We need the rotor shaft for a 3000 r/min servo motor, 6000 a year. Positions are from the motor's mounting face, rearward positive.

- Output: 14 h6, starting at −30; 5 mm key in a seat from −28 to −6.
- Seal lip: runs on 15, between −3 and 0.
- Front bearing: bore 15, 3.5 to 14.5, pushed rearward with 150 N.
- Rotor core and its end rings: bore 18, 20 to 66, pressed on.
- Brake hub: bore 16, 67.5 to 81.5, light press, low key 5 × 3 × 12.
- Brake magnet: fixed, 17 bore, 86 to 114.
- Rear bearing: bore 12, 113.8 to 123.8; it locates the shaft both ways.
- Encoder hub: bore 8, 133.5 to 146, slides on.

The front bearing goes on from the front, all else behind it from the rear. Loads: 245 N radial at −30, 98 N axial, 1.91 N m peak, 2 N m at the brake.

Assembly sets the form: one collar, with diameters that fall away from it on both sides, so that each piece passes the seats beyond its own. For the front bearing this takes a small step: were the 15 one size from −5 to 14.5, the bearing would be pressed over the seal's track and could score it. So the shaft is 14.97 from −5 to 3; the bearing slides up to its seat, and the lip still seals. The collar is 21 across, from 14.5 to 20, and stops both the front bearing and the rotor's first ring.

Rearward come 18.04 for the core's press, 16.02 for the brake hub's lighter one, then 15.4, which clears the magnet's bore by 0.8 a side. The step to 12 is the rear bearing's shoulder. A groove of 11.5 × 1.1 behind that bearing takes a circlip, so it holds the shaft both ways. The encoder end is 7.97.

Bending is worst at the front bearing: 245 N × 39 mm on 15 mm gives 29 MPa. C45 carries that without hardening. The seal's lip does need it, as it would wear a groove in soft C45 and leak, so the track from −3 to 0 is induction-hardened to at least 45 HRC. The shaft is turned from bar with centres in both ends, the keyseats are milled, the track is hardened, and track and seats are ground between those centres to keep them on one axis.

The part in build123d (millimetres):

```python
"""Shaft."""

import math
from build123d import *

SHAFT_OUT = 30
LEAD = 0.5  # lead-in chamfers
SLIP, PRESS = 0.03, 0.04
HUB_PRESS = 0.02
PILOT_H = 3
SEAL_W = 3
SEAL_WALL = 1
WAVE_H = 2.5
FRONT_BEARING = (15, 35, 11)  # 6202
REAR_BEARING = (12, 32, 10)  # 6201
SEAL_Z = SEAL_W - PILOT_H
WAVE_Z = SEAL_Z + SEAL_WALL
FRONT_BEARING_Z = WAVE_Z + WAVE_H
BRACKET_Z = 117
BRAKE_SEAT = -3
NIP = 0.2  # the rear bearing stands so far out of its seat, and the retainer clamps it
REAR_BEARING_Z = BRACKET_Z + BRAKE_SEAT - NIP
STATOR_Z = 23
BALANCE_T = 3
BALANCE_Z = STATOR_Z - BALANCE_T
BRAKE_HUB_Z = 67.5
BRAKE_HUB_L = 14
CODE_T = 1
CODE_Z = 144.5
SHAFT_D = 14
KEY_W = 5
KEYSEAT_DEPTH = 3
KEYSEAT_Z = -6
KEYSEAT_L = 22
KEYSEAT_W = KEY_W - 0.02  # P9, a tight seat
COLLAR_D, CORE_BORE, BRAKE_HUB_BORE, DISC_HUB_BORE, RELIEF, BRAKE_KEY_L = 21, 18, 16, 8, 0.6, 12
LOW_KEYSEAT_DEPTH = 1.9
CLIP_GROOVE_W = 1.1
BEARING_CLIP = (11.5, 15.6)  # groove and outside diameters
BEARING_CLIP_Z = REAR_BEARING_Z + REAR_BEARING[2]
SHAFT_STEPS = [
    (SHAFT_D, -PILOT_H - 2),
    (FRONT_BEARING[0] - SLIP, FRONT_BEARING_Z - LEAD),  # the front bearing slides over it; hardened under the seal's lip
    (FRONT_BEARING[0], FRONT_BEARING_Z + FRONT_BEARING[2]),
    (COLLAR_D, BALANCE_Z),
    (CORE_BORE + PRESS, BRAKE_HUB_Z),
    (BRAKE_HUB_BORE + HUB_PRESS, BRAKE_HUB_Z + BRAKE_HUB_L),
    (BRAKE_HUB_BORE - RELIEF, REAR_BEARING_Z),
    (REAR_BEARING[0], BEARING_CLIP_Z),
    (REAR_BEARING[0] - 2 * SLIP, BEARING_CLIP_Z + 4),
    (DISC_HUB_BORE - SLIP, CODE_Z + CODE_T),
]
SHAFT_CHAMFER, CENTRE_DEPTH = 0.3, 2.5


def lean(height, angle):
    return height * math.tan(math.radians(angle))


def half_section(corners):
    """Half a section through the axis, from corners (r, z) or (r, z, blend radius)."""
    with BuildSketch(Plane.XZ) as section:
        Polygon(*[c[:2] for c in corners], align=None)
        for r, z, radius in (c for c in corners if len(c) == 3):
            fillet(section.vertices().sort_by_distance((r, z, 0))[0], radius)
    return section.sketch


def annulus(outside, bore):
    with BuildSketch() as ring:
        Circle(outside / 2)
        Circle(bore / 2, mode=Mode.SUBTRACT)
    return ring.sketch


def shaft_profile():
    """(r, z) from the output end to the encoder end; each step is chamfered on the side that its part comes from."""
    points, steps, start, c = [], SHAFT_STEPS, -SHAFT_OUT, SHAFT_CHAMFER
    for k, (d, end) in enumerate(steps):
        before, after = steps[k - 1][0] if k else 0, steps[k + 1][0] if k + 1 < len(steps) else 0
        lead_in, lead_out = (LEAD if not other else c if d - other > 1.5 else (d - other) / 2 for other in (before, after))
        run_in, run_out = (3 * size if other and d - other < 1.5 else size for size, other in ((lead_in, before), (lead_out, after)))
        points += [(d / 2 - lead_in, start), (d / 2, start + run_in)] if d > before else [(d / 2, start)]
        points += [(d / 2, end - run_out), (d / 2 - lead_out, end)] if d > after else [(d / 2, end)]
        start = end
    return [p for p, q in zip(points, [(0, 0), *points]) if math.dist(p, q) > 1e-6]


KEYSEATS = [(SHAFT_D, KEYSEAT_Z - KEYSEAT_L / 2, KEYSEAT_L, KEYSEAT_DEPTH), (BRAKE_HUB_BORE, BRAKE_HUB_Z + BRAKE_HUB_L / 2, BRAKE_KEY_L, LOW_KEYSEAT_DEPTH)]

profile, front, back, centre = shaft_profile(), -SHAFT_OUT, SHAFT_STEPS[-1][1], lean(CENTRE_DEPTH, 30)
with BuildPart() as shaft:
    revolve(half_section([(0, front + CENTRE_DEPTH), (centre, front), *profile, (centre, back), (0, back - CENTRE_DEPTH)]), axis=Axis.Z)
    with BuildSketch(Plane.XY.offset(BEARING_CLIP_Z)):
        add(annulus(COLLAR_D, BEARING_CLIP[0]))
    extrude(amount=CLIP_GROOVE_W, mode=Mode.SUBTRACT)
    for d, middle, length, depth in KEYSEATS:
        with BuildSketch(Plane.YZ.offset(d / 2 - depth)):
            with Locations((0, middle)):
                SlotOverall(length, KEYSEAT_W, rotation=90)
        extrude(amount=KEY_W, mode=Mode.SUBTRACT)

result = shaft.part
```
